This part carries the spindle of a rotary encoder (1,500 a year, 600 g complete) and fixes it to a machine bracket with a 60 H7 recess, 3 mm deep and chamfered 0.5, by three M4 screws on a 50 mm circle or clamps with a 4 mm step; its floor is the datum, has a 30 mm opening, and sees oil. Behind it sit two 10 x 26 x 8 bearings, starting at 8 and 22 mm, each followed by a 26 mm bore circlip (at 16 and 31.9), the rear one behind a wave washer, 1.4 high as fitted, and a 0.5 shim, and a 10 x 20 x 7 shaft seal goes in front; the shaft brings 111 N radially or axially, 13.5 mm ahead of the datum. A 68 mm cover starts at 12 mm, bored 65.4 then 64.4, with three M2.5 radial screws at 15 mm and a 61 x 1.5 O-ring, while the rear face at 35 mm takes three M2.5 posts at radius 28.5 (30°, 150°, 270°), M2.5 screws at (±9.5, 17.6) and 2 mm dowels at (±16, 22.5).

About 96 cm³ of metal sits between these interfaces: 260 g in aluminium 6061, but some 750 g in steel, over the whole encoder's limit. I turn it from bar, with the seal seat and pilot in one chucking and both bearing seats in the next, then drill, tap and ream.

The pilot is 59.98 mm with a 0.4 root radius, which clears the 0.5 chamfer. Behind it a 4 mm rim and a 3 mm groove suit the clamps. The seal's seat is 7.3 deep from the front of a 25 mm boss, with a 20° lead-in.

The bearing bore is 26.02 mm, so the rings slide in. It ends on a shoulder relieved to 23 mm, which touches only the outer ring. Both circlip grooves are 0.1 wider than their clips.

The spigot is stepped, 65.3 then 64.3 mm. The cover's screws enter the larger land, and the O-ring groove, 62 mm at its root, lies behind them in the smaller one.

CAD program (build123d, mm):

```python
"""Flange body."""

import math
from build123d import *

BREAK = 0.3  # broken edges
ROOT_R = 0.4  # roots of boss and pilot
BODY_D = 68
BODY_END = 35
BOSS_D, BOSS_H = 25, 3
PILOT_D, PILOT_H = 59.98, 3  # 60 h7, centres the encoder in a bracket whose bore is chamfered 0.5 to clear the root
GROOVE_Z, GROOVE_W = 7, 3  # for servo clamps with a 4 mm step
GROOVE_D = 60
COVER_Z = 12
SPIGOT_D, SPIGOT_END = 65.3, 18  # the land that takes the cover screws
ORING_LAND, SPIGOT_LEAD = 64.3, 1  # a step smaller, so that the cover's screw holes pass clear of the ring
ORING_CORD = 1.5  # squeezed 20 %, fitted with silicone grease
ORING_Z, ORING_W, ORING_ROOT = 22, 2.1, 62
MOUNT_R, MOUNT_ANGLE = 25, 30  # 3 x M4 on a 50 circle
POST_R = 28.5
COVER_SCREW_Z, COVER_SCREW_ANGLE = 15, 90
M4 = dict(d=4, pitch=0.7, drill=3.3, sink=5.4, tap_depth=8, depth=10.5)
M25 = dict(d=2.5, pitch=0.45, drill=2.05, sink=3, tap_depth=7, depth=8.5)
DRILL_POINT = 118
SEAL_D = 20
SEAL_DEPTH = 7.3
SEAL_LEAD = (0.4, 1.1)  # 20 degrees
SEAL_SHOULDER_D = 17
BEARING_W = 8
BEARING_SEAT = 26.02  # G7: the front outer ring is set in retaining compound, the rear one slides
RELIEF_D, RELIEF_W = 23, 2  # the shoulder bears on the outer ring only
FRONT_Z, BEARING_GAP = 8, 6
GAP_Z = FRONT_Z + BEARING_W
REAR_Z = GAP_Z + BEARING_GAP
WAVE_Z = REAR_Z + BEARING_W
WAVE_H = 1.4
SHIM_T = 0.5
BORE_CLIP_D, BORE_CLIP_T = 27.2, 1.2  # DIN 472
CLIP_PLAY = 0.1  # room to fit a circlip beside a bearing of full width
REAR_CLIP_Z = WAVE_Z + WAVE_H + SHIM_T
BORE_GROOVES_Z = (GAP_Z, REAR_CLIP_Z - CLIP_PLAY)
TRACKS = ["D1", "D2", "D4", "D8", "D10", "D20", "PARITY", "STROBE"]  # from the inside outward
TRACK_R = [12 + 1.6 * i for i in range(len(TRACKS))]
HEAD_Y = (TRACK_R[0] + TRACK_R[-1]) / 2
DOWELS = [(side * 16, 22.5) for side in (-1, 1)]  # line up emitter board, light guide and sensor board
DOWEL_D = 2
DOWEL_SEAT = dict(d=DOWEL_D, drill=1.85, sink=2.4, ream_depth=5.5, depth=7)  # H7
GUIDE_SCREWS = [(side * 9.5, HEAD_Y) for side in (-1, 1)]
MOUNTS, POSTS = ([(at.position.X, at.position.Y) for at in PolarLocations(r, 3, MOUNT_ANGLE)] for r in (MOUNT_R, POST_R))


def radial(diameter):
    """The three places of the cover screws, z pointing outward."""
    return [Rot(0, 0, COVER_SCREW_ANGLE + 120 * i) * Pos(diameter / 2, 0, COVER_SCREW_Z) * Rot(0, 90, 0) for i in range(3)]


def corners(sketch, *points):
    return [sketch.vertices().sort_by_distance((r, z, 0))[0] for r, z in points]


def turned(*outline):
    """A plain solid of revolution from (radius, z) points."""
    with BuildPart() as solid:
        with BuildSketch(Plane.XZ):
            Polygon(*outline, align=None)
        revolve(axis=Axis.Z)
    return solid.part


def reamed_hole(d, drill, sink, ream_depth, depth):
    point = drill / 2 / math.tan(math.radians(DRILL_POINT / 2))
    return turned((0, 1), (sink / 2 + 1, 1), (d / 2, (d - sink) / 2), (d / 2, -ream_depth), (drill / 2, -ream_depth), (drill / 2, -depth), (0, -depth - point))


def tapped_hole(d, pitch, drill, sink, tap_depth, depth):
    return reamed_hole(d, drill, sink, tap_depth, depth)


seal, boss, pilot, rim, groove, seat = (d / 2 for d in (SEAL_D, BOSS_D, PILOT_D, BODY_D, GROOVE_D, BEARING_SEAT))
spigot, rear, relief, shoulder = (d / 2 for d in (SPIGOT_D, ORING_LAND, RELIEF_D, SEAL_SHOULDER_D))
land, seal_end = GROOVE_Z + GROOVE_W, SEAL_DEPTH - BOSS_H
with BuildPart() as body:
    with BuildSketch(Plane.XZ) as section:
        Polygon((seal + SEAL_LEAD[0], -BOSS_H), (boss, -BOSS_H), (boss, 0), (pilot, 0), (pilot, PILOT_H), (rim, PILOT_H), (rim, GROOVE_Z),
                (groove, GROOVE_Z), (groove, land), (rim, land), (rim, COVER_Z), (spigot, COVER_Z), (spigot, SPIGOT_END),
                (rear, SPIGOT_END + spigot - rear), (rear, BODY_END), (seat, BODY_END), (seat, FRONT_Z), (relief, FRONT_Z), (relief, FRONT_Z - RELIEF_W),
                (shoulder, FRONT_Z - RELIEF_W), (shoulder, seal_end), (seal, seal_end), (seal, SEAL_LEAD[1] - BOSS_H), align=None)
        chamfer(corners(section, (boss, -BOSS_H), (pilot, 0), (rim, PILOT_H), (rim, GROOVE_Z), (rim, land), (rim, COVER_Z), (seat, BODY_END)), BREAK)
        chamfer(corners(section, (rear, BODY_END)), SPIGOT_LEAD)
        fillet(corners(section, (boss, 0), (pilot, PILOT_H)), ROOT_R)
        with Locations((ORING_ROOT / 2, ORING_Z)):
            Rectangle(ORING_CORD, ORING_W, align=Align.MIN, mode=Mode.SUBTRACT)
        with Locations(*[(0, z) for z in BORE_GROOVES_Z]):
            Rectangle(BORE_CLIP_D / 2, BORE_CLIP_T + CLIP_PLAY, align=Align.MIN, mode=Mode.SUBTRACT)
    revolve(axis=Axis.Z)
    with Locations(*MOUNTS):
        add(tapped_hole(**M4), rotation=(180, 0, 0), mode=Mode.SUBTRACT)
    with Locations(*[(x, y, BODY_END) for x, y in POSTS + GUIDE_SCREWS], *radial(SPIGOT_D)):
        add(tapped_hole(**M25), mode=Mode.SUBTRACT)
    with Locations(*[(x, y, BODY_END) for x, y in DOWELS]):
        add(reamed_hole(**DOWEL_SEAT), mode=Mode.SUBTRACT)

result = body.part
```
